A pendulum valve of 320 mm bore shuts when this ring rises 5 mm and clamps the plate against the body. It must seal to both. Heights are from the chamber face with the valve shut.

- Plate: 350 mm across, flat underside at 68, free to sink 5 mm with the ring.
- Body: 335.5 mm bore from 44.5 up to a slot's floor at 57. The slot is 29 mm high, reaches 195 mm from the axis, and opens to the front, at 270 degrees.
- Twelve pins on 364 mm, every 30 degrees from 0: 10.8 mm shoulder at 62, 6 mm neck, 9 mm head from 65.4 to 67.5.

Springs push the pins up with 4.6 kN in all, rising to 6 kN when they are 5 mm down, and air draws them down. Either side may see 1.2 bar absolute against vacuum. For cleaning, the ring must follow the plate out through the slot with no further screw undone, using a 10 mm bar. Cl2, CF4, O2; 80 C; 400 a year.

The ring has an L section: a collar that slides in the body's bore, and a lip that the pins lift. It is turned from a 6061-T6 ring blank, its lip and keyholes are milled, and it is hard anodised against the gases.

The face seal runs at 167 mm radius and the collar's seal at 167.75 mm. Gas therefore acts on only π(167.75² - 167²) = 790 mm², and 1.2 bar loads the ring itself with just 95 N. Through the plate it loads the ring far more: gas above presses the plate down with 0.12 × π × 167² = 10.5 kN. That overcomes the pins, even at their 6 kN when down, so plate and ring sink 5 mm together, still sealed, until the lip rests on the slot's floor and carries the other 10.5 - 6 = 4.5 kN. The face groove is a dovetail, whose 2.7 mm mouth holds the 3 mm cord when the plate leaves.

Where the pins pass, the lip is 3 mm thick, so their heads stay 0.5 mm below the plate. Beside each 6.6 mm slot is a 9.6 mm keyhole, and a twist of 3.5 degrees frees the ring. The pins' 10.8 mm shoulders cannot pass the keyholes, so they can still lift it. Air must then hold the pins down while the ring is drawn out: above raised heads the slot leaves at most 86 - 67.5 = 18.5 mm, and the ring with its seal is 18.6 mm high.

A handle at 285 degrees, near the slot's mouth, has a 10.4 mm fork for the bar.

The part in build123d (millimetres):

```python
"""Sealing ring."""

from math import acos, atan2, cos, degrees, hypot, radians, sin
from build123d import *

def polar(r, angle, about=(0, 0)):
    return about[0] + r * cos(radians(angle)), about[1] + r * sin(radians(angle))


def spaced(r, count, start=0):
    return [polar(r, start + 360 * k / count) for k in range(count)]


def spot(frame, x, y, z=0):
    return tuple((frame * Pos(x, y, z)).position)


def moved(frame, plan):
    return [(*spot(frame, x, y)[:2], *rest) for x, y, *rest in plan]


def oblong(x0, y0, x1, y1, r=0):
    return [(x0 + r, y0 + r, r), (x1 - r, y0 + r, r), (x1 - r, y1 - r, r), (x0 + r, y1 - r, r)]


def dovetail(middle, face, deep):
    return [(middle - DOVETAIL_ROOT / 2, face - deep), (middle + DOVETAIL_ROOT / 2, face - deep),
            (middle + DOVETAIL_MOUTH / 2, face), (middle - DOVETAIL_MOUTH / 2, face)]


BORE_R = 160
PLATE_R = 175
PLATE_LOW = 68
STROKE = 5
SLOT_FLOOR = 57
GROOVE_W = 4
SLIDING_DEEP = 2.5
DOVETAIL_MOUTH, DOVETAIL_ROOT = 2.7, 4.8
COLLAR_R, COLLAR_LOW, LIP_LOW, LIP_TOP = 167.75, 50, SLOT_FLOOR + STROKE, 65
PLAY = 0.15
COLLAR_SEAL_Z = 53.5
PIN_CIRCLE_R = 182
PIN_COUNT = 12
PIN_NECK = 6
PIN_HEAD = 9
PIN_TOP = 67.5
PINS = spaced(PIN_CIRCLE_R, PIN_COUNT)
GATE_R, GATE_DEEP = 167, 2.4
GATE_GROOVE = dovetail(GATE_R, PLATE_LOW, GATE_DEEP)
KEYHOLE_D, TWIST, HANDLE, LIP_R, HANDLE_R = PIN_HEAD + 0.6, 3.5, Rot(0, 0, 285), 191, 222
LIP_PLAN = [(0, 0, LIP_R), *moved(HANDLE, [(200, -35, -10), (214, -19, 6), (214, 19, 6), (200, 35, -10)])]
HANDLE_FORK = moved(HANDLE, oblong(196, -5.2, HANDLE_R + 5, 5.2, 3))
KEYHOLES = [polar(PIN_CIRCLE_R, 360 * k / PIN_COUNT - TWIST) for k in range(PIN_COUNT)]
KEY_SLOTS = [[(*a, PIN_NECK / 2 + 0.3), (*b, PIN_NECK / 2 + 0.3)] for a, b in zip(PINS, KEYHOLES)]
RING_SECTION = [(BORE_R, COLLAR_LOW), (COLLAR_R - PLAY, COLLAR_LOW), (COLLAR_R - PLAY, LIP_LOW), (HANDLE_R, LIP_LOW),
                (HANDLE_R, PIN_TOP), (PLATE_R, PIN_TOP), (PLATE_R, PLATE_LOW), (BORE_R, PLATE_LOW)]
LIP_RECESS = oblong(PLATE_R, LIP_TOP, LIP_R + 2, PLATE_LOW)
COLLAR_GROOVE = oblong(COLLAR_R - SLIDING_DEEP, COLLAR_SEAL_Z - GROOVE_W / 2, COLLAR_R, COLLAR_SEAL_Z + GROOVE_W / 2)


def wrapped(plan):
    """Each circle of a plan as (centre, radius, the angle at which the outline meets it, the angle that it turns)."""
    circles = [(*c, 0)[:3] for c in plan]
    normals = [degrees(atan2(b[1] - a[1], b[0] - a[0]) - acos((a[2] - b[2]) / hypot(b[0] - a[0], b[1] - a[1])))
               for a, b in zip(circles, circles[1:] + circles[:1])]
    return [((x, y), r, start, (end - start) % 360 - 360 * (r < 0))
            for (x, y, r), start, end in zip(circles, normals[-1:] + normals, normals)]


def outline(plan):
    arcs = [[polar(r, start + turn * k / 2, centre) for k in range(3)] for centre, r, start, turn in wrapped(plan)]
    edges = []
    for arc, after in zip(arcs, arcs[1:] + arcs[:1]):
        if arc[0] != arc[2]:
            edges.append(Edge.make_three_point_arc(*arc))
        edges.append(Edge.make_line(arc[2], after[0]))
    return Face(Wire(edges))


def prism(plan, low, high, mode=Mode.ADD, plane=Plane.XY, taper=0):
    extrude(plane.offset(low) * outline(plan), high - low, dir=plane.z_dir, taper=taper, mode=mode)


def pocket(plan, low, high, plane=Plane.XY):
    prism(plan, low, high, Mode.SUBTRACT, plane)


def turned(section, mode=Mode.ADD, start=0, angle=360):
    revolve(Rot(90, start, 0) * outline(section), Axis.Z, angle, mode=mode)


def groove(section):
    turned(section, Mode.SUBTRACT)


with BuildPart() as ring:
    turned(RING_SECTION)
    groove(GATE_GROOVE)
    groove(COLLAR_GROOVE)
    groove(LIP_RECESS)
    prism(LIP_PLAN, COLLAR_LOW, PLATE_LOW, Mode.INTERSECT)
    pocket(HANDLE_FORK, LIP_LOW, PLATE_LOW)
    with BuildSketch(Plane.XY.offset(LIP_LOW)):
        with Locations(*KEYHOLES):
            Circle(KEYHOLE_D / 2)
        add([outline(slot) for slot in KEY_SLOTS])
    extrude(amount=LIP_TOP - LIP_LOW, mode=Mode.SUBTRACT)

result = ring.part
```
